- Job: join a rover leg's two links to the steering bearing, and hold the steering gear.
- Datum: steering axis, at the lower pivot's height.
- Links: 20 mm pins, 90 mm inboard, at heights 0 and 120. Links with bearings and shims are 92 mm wide.
- Bearing: outer ring 120 × 15 mm from height 0 up, eight M5 on 105 mm.
- Gear ring: 85 mm, seated at height 48.5, sixteen M4 on 75 mm; its cup needs a 66 mm bore.
- Motor flange: 107 mm, at height 54, eight M5 on 96 mm.
- Stop: a 10 mm pin on a 70 mm radius, reaching height 9, must be caught 78.5° to either side of outboard. It stands 12.5° off the wheel's axle, so the wheel turns 91° one way and 66° the other.
- The steered wheel's rim passes 65 mm from the axis, and over the carrier only above height 118; below that the wheel is open. Pin heads are 3 mm high.
- Load: 2,000 N up, 180 mm outboard, with 700 N sideways 355 mm below the datum.
- Four a year.

Bearing, gear and pivots must stay true to one another under load, so one block of 6061-T6 carries them all. It is milled in four set-ups.

The body is a ring of 126 mm, 54 mm high, with bearing pocket, gear bore and gear seat on one axis. About 3 mm of wall remains round the bearing.

Two 12 mm cheeks reach inboard to the pins. They stand 92 mm apart and end 58 mm from the middle; with the pin heads that makes 61 mm, so the rim passes with 4 mm to spare when the wheel is steered square to them, and with about 2 mm one degree beyond. Both pin holes are reamed through the two cheeks together.

The upper pin takes (2,000 × 0.27 + 700 × 0.355)/0.12 = 6.6 kN. Where the cheeks leave the ring they are about 60 mm high and together carry some 720 N m, which makes 50 MPa. Stiffness, not strength, sets its size.

Two lugs, 14 mm wide and reaching 74 mm out, catch the stop pin. They end at height 54, so they pass under the rim. They lie symmetrically, so one carrier fits all four corners.

CAD program (CadQuery, mm):

```python
"""Carrier. Its origin lies on the steering axis, at the height of the lower pivot; x points outward."""

from math import acos, atan2, cos, degrees, hypot, radians, sin
import cadquery as cq

LOWER_Z = 355
UPPER_Z = 475
KINGPIN = 90
STEER_AWAY, STEER_IN, OVERRUN = 90, 65, 1  # degrees of steering away from the rover's middle and toward it, where a raised wheel would meet the body at 67; then on to the hard stop
COMPONENT = dict(pilot=85, seat=25.5, back=35.5, length=40, mesh=26.5, output=66, boss=40, floor=6, bore=20, out_pcd=30, out_screw=6, pcd=75, bolts=16, screw=4)
ADAPTER_AT = 31
ADAPTER_PCD = 96
ADAPTER_BOLTS = 8
LINK_W = 86
PIN_D = 20
BALL_OUT = 2
SHIM = 1
CHEEK_IN, CHEEK_OUT, CARRIER_R, EAR_R = LINK_W / 2 + BALL_OUT + SHIM, 58, 63, 24
KINGPIN_BEARING = (55, 120, 15)
KINGPIN_LANDS = (79, 93)
KINGPIN_PCD = (65, 105)
STEER_OUT = LOWER_Z + KINGPIN_BEARING[2] + 8  # height of the steering flexspline's boss
CARRIER_H = STEER_OUT + ADAPTER_AT - LOWER_Z
STOP_PIN = 10
LUG_R = 74
LUG_W = 14
STOP_SWEEP = (STEER_AWAY + STEER_IN) / 2 + OVERRUN
PITCH = {3: 0.5, 4: 0.7, 5: 0.8, 6: 1, 8: 1.25, 10: 1.5, 12: 1.75, 16: 1.5, 17: 1, 20: 1.5, 22: 1}
PLAY = 0.04
LEAD_IN = 0.3


def polar(radius, angle):
    return radius * cos(radians(angle)), radius * sin(radians(angle))


def bolt_circle(count, pcd, z, way=1):
    """Places on a pitch circle about z, lying evenly to both sides of x."""
    plane = cq.Plane(origin=(0, 0, z), xDir=(1, 0, 0), normal=(0, 0, way))
    return cq.Workplane(plane).polarArray(pcd / 2, 180 / count, 360, count)


def wrap(workplane, *circles):
    """The outline that a band takes round circles (u, v, radius), counter-clockwise; a negative radius is a hollow, 0 a corner."""
    runs = []
    for (u0, v0, r0), (u1, v1, r1) in zip(circles, circles[1:] + circles[:1]):
        normal = degrees(atan2(v1 - v0, u1 - u0) - acos((r0 - r1) / hypot(u1 - u0, v1 - v0)))
        runs.append((cq.Vector(u0, v0) + cq.Vector(*polar(r0, normal)), cq.Vector(u1, v1) + cq.Vector(*polar(r1, normal))))
    band = workplane.moveTo(runs[0][0].x, runs[0][0].y)
    for (_, end), (onward, _) in zip(runs, runs[1:] + runs[:1]):
        band = band.lineTo(end.x, end.y)
        if (onward - end).Length > 1e-6:
            band = band.tangentArcPoint((onward.x, onward.y), relative=False)
    return band.close()


def tap(body, places, d, depth):
    """Blind tapped holes; the core hole goes three pitches deeper."""
    core = round(d - PITCH[d] + 0.01, 1)
    body = body.cut(places.circle(d / 2).extrude(-depth))
    return body.cut(places.circle(core / 2).extrude(-(depth + 3 * PITCH[d])))


def gear_bore(boss_at):
    """From a crossed-roller bearing's face inward: its pocket, the room for the flexspline whose boss lies at a height, and the circular spline's seat."""
    (_, outside, width), ledge, top = KINGPIN_BEARING, boss_at + COMPONENT["seat"], boss_at + ADAPTER_AT
    pocket, land, room, pilot = (outside + PLAY) / 2, KINGPIN_LANDS[1] / 2, COMPONENT["output"] / 2, COMPONENT["pilot"] / 2
    return (pocket + LEAD_IN, 0), (pocket, LEAD_IN), (pocket, width), (land, width), (land, width + 2), (room, width + 2), (room, ledge), (pilot, ledge), (pilot, top - LEAD_IN), (pilot + LEAD_IN, top)


def gear_bore_threads(body, boss_at):
    body = tap(body, bolt_circle(8, KINGPIN_PCD[1], KINGPIN_BEARING[2], -1), 5, 12)
    body = tap(body, bolt_circle(COMPONENT["bolts"], COMPONENT["pcd"], boss_at + COMPONENT["seat"]), 4, 12)
    return tap(body, bolt_circle(ADAPTER_BOLTS, ADAPTER_PCD, boss_at + ADAPTER_AT), 5, 13)


rise, boss_at = UPPER_Z - LOWER_Z, STEER_OUT - LOWER_Z

# the lugs of the steering's hard stop
lug = (
    cq.Workplane("XY")
    .center(LUG_R / 2, (STOP_PIN + LUG_W) / 2)
    .rect(LUG_R, LUG_W)
    .extrude(CARRIER_H)
    .rotate((0, 0, 0), (0, 0, 1), STOP_SWEEP)
    .intersect(cq.Workplane("XY").circle(LUG_R).extrude(CARRIER_H))
)
flanks = (
    cq.Workplane("XY")
    .center(-CARRIER_R / 2, 0)
    .rarray(1, CHEEK_IN + CHEEK_OUT, 1, 2)
    .rect(CARRIER_R, CHEEK_OUT - CHEEK_IN)
    .extrude(CARRIER_H)
)
carrier = (
    cq.Workplane("XY")
    .circle(CARRIER_R)
    .extrude(CARRIER_H)
    .union(lug)
    .union(lug.mirror("XZ"))
    .union(flanks)
)
carrier = (
    carrier.edges("|Z")
    .filter(lambda e: abs(hypot(e.Center().x, e.Center().y) - CARRIER_R) < 0.01 and abs(e.Center().y) > 0.01)
    .fillet(8.5)
)

cheek = wrap(
    cq.Workplane("XZ", origin=(0, CHEEK_OUT, 0)),
    (-KINGPIN, rise, EAR_R),
    (-KINGPIN, 0, EAR_R),
    (-56, -11, -11),
    (-20, 0, 0),
    (-20, CARRIER_H, 0),
    (-36, CARRIER_H + 12, -12),
).extrude(CHEEK_OUT - CHEEK_IN)
carrier = carrier.union(cheek).union(cheek.mirror("XZ"))

bore = (
    cq.Workplane("XZ")
    .polyline([(0, 0), *gear_bore(boss_at), (0, CARRIER_H)])
    .close()
    .revolve(360, (0, 0, 0), (0, 1, 0))
)
carrier = gear_bore_threads(carrier.cut(bore), boss_at)

# Bores that go through, with a lead-in at both mouths.
for z in (0, rise):
    pin = (
        cq.Workplane("XY", origin=(-KINGPIN, 0, z))
        .polyline([
            (0, -CHEEK_OUT),
            (PIN_D / 2 + LEAD_IN, -CHEEK_OUT),
            (PIN_D / 2, -CHEEK_OUT + LEAD_IN),
            (PIN_D / 2, CHEEK_OUT - LEAD_IN),
            (PIN_D / 2 + LEAD_IN, CHEEK_OUT),
            (0, CHEEK_OUT),
        ])
        .close()
        .revolve(360, (0, 0, 0), (0, 1, 0))
    )
    carrier = carrier.cut(pin)

result = carrier
```
